Inside a lift-out floor panel, this part keeps two bonded skins apart: a 1.5 mm laminate on top and a 1 mm steel sheet, 594.15 mm square, underneath. The laminate's lower face is 597.44 mm square, and the panel's sides lean inwards by 3 degrees going down. The panel takes 4,450 N at the middle of an edge spanning about 510 mm, and may sag 2.5 mm at 4,000 N. One person lifts it, so the whole panel is limited to 15 kg, of which skins and edging take 3.6 kg. Up to 33 mm of height is free between the skins. It is used indoors; 200,000 are needed a year.

Mass decides the material. At 29.5 mm thick the core is 10.5 litres. Calcium sulphate board, at about 1.5 kg/l, would weigh 15.7 kg and break the panel's limit alone. MDF at 0.75 kg/l weighs 7.9 kg and brings the panel to about 11.5 kg.

The thickness gives the skins their lever. Together they make a section nearly four times as stiff as plain board of the same total height, and bending at the edge comes to about 1.6 mm at 4,450 N. Shear in the board adds to that, so the sag has to be tested, and so does the load at which the MDF breaks.

The board is bonded oversize between its skins and then sawn with the laminate in one pass. Each side is one straight 3 degree bevel, from 597.44 mm square at the top to 594.35 at the bottom, where the saw passes 0.1 mm outside the steel.

The part in CadQuery (millimetres):

```python
"""Core."""

from math import radians, tan
import cadquery as cq

GRID = 600
PANEL_SIDE = GRID - 0.2  # over the edge strips; leaves a joint to the next panel
COVERING_T = 1.5
CORE_T = 29.5
EDGE_T, GLUE_T = 1, 0.1
EDGE_LEAN = 3  # degrees, so that the panel lifts clear of its neighbours
LEAN = tan(radians(EDGE_LEAN))
COVERING_SIDE = PANEL_SIDE - 2 * (EDGE_T + GLUE_T)
CORE_SIDE = COVERING_SIDE - 2 * COVERING_T * LEAN
side = CORE_SIDE
thickness = CORE_T

# drawn on the top face, extruded downwards
layer = (
    cq.Workplane("YX", origin=(0, 0, thickness))
    .rect(side, side)
    .extrude(thickness, taper=EDGE_LEAN)
)

result = layer
```
